Deck holes for a faucet leg vary from 25 to 35 mm, and the leg's own hub centres it well enough only up to 30.5 mm. One loose part is needed to centre it in the larger holes, chosen and fitted by hand on site, 6,000 a year. Heights are from the deck's top. The hub is 24.5 mm across and runs from 1 mm below to 1.5 mm above, inside a pocket of 35 mm that is 1.5 mm deep. An O-ring meets the deck 18.75 mm from the axis, so the hole's edge should stay inside that. Under the thinnest deck, 1 mm, a clamp nut's boss comes up to 2.3 mm below zero, and about 0.3 mm higher when tight; it must not touch. The part carries no clamping load and may get wet.

Two steps on one reversible ring cover the range. The 30.5 mm step goes down for holes from 31 mm, and for slightly smaller ones that it still enters, and the 34 mm step for holes of 34 to 35 mm. The step not in use hides in the pocket. Each is 1.5 mm high, which fills the pocket and leaves 0.8 mm to the clamp nut's boss, or about 0.5 mm when it is tight.

The bore is 24.2 mm, 0.3 mm under the hub, so the ring stretches on and stays put while the leg is lowered. Its outside grows too, by about 0.3 × 24.2 / 34 = 0.2 mm, so in holes under 34.2 mm the wide step has to be pressed in, which squeezes its 4.9 mm wall by 0.1 mm at most. That calls for something elastic yet firm: TPE of about 95 Shore A, injection moulded. The mould parts at the step, where the ring is widest, with 1 degree of draft both ways.

One gap remains. In holes between 33.5 and 34 mm the wide step won't enter, and with the narrow one the hole's edge can drift out to 18.75 mm, under the O-ring. The fitter has to centre those by eye.

CAD program (FreeCAD, mm):

```python
"""Centring ring."""

import math

import FreeCAD as App
import Part
from FreeCAD import Vector

HUB_D = 24.5
WIDE_STEP_D, NARROW_STEP_D = 34, 30.5
STEP_H = 1.5  # under the thinnest deck it stays clear of the clamp nut's boss, even when the nut is tight
CENTRING_BORE = HUB_D - 0.3  # it is stretched over the hub
DRAFT = 1

draft_inset = STEP_H * math.tan(math.radians(DRAFT))

# Half section: the bore is narrowest at z = 0 and opens towards both ends
points = [
    Vector(CENTRING_BORE / 2, 0, 0),
    Vector(CENTRING_BORE / 2 + draft_inset, 0, -STEP_H),
    Vector(WIDE_STEP_D / 2 - draft_inset, 0, -STEP_H),
    Vector(WIDE_STEP_D / 2, 0, 0),
    Vector(NARROW_STEP_D / 2, 0, 0),
    Vector(NARROW_STEP_D / 2 - draft_inset, 0, STEP_H),
    Vector(CENTRING_BORE / 2 + draft_inset, 0, STEP_H),
]
section = Part.Face(Part.makePolygon(points + [points[0]]))
result = section.revolve(Vector(0, 0, 0), Vector(0, 0, 1), 360)

Part.show(result)
```
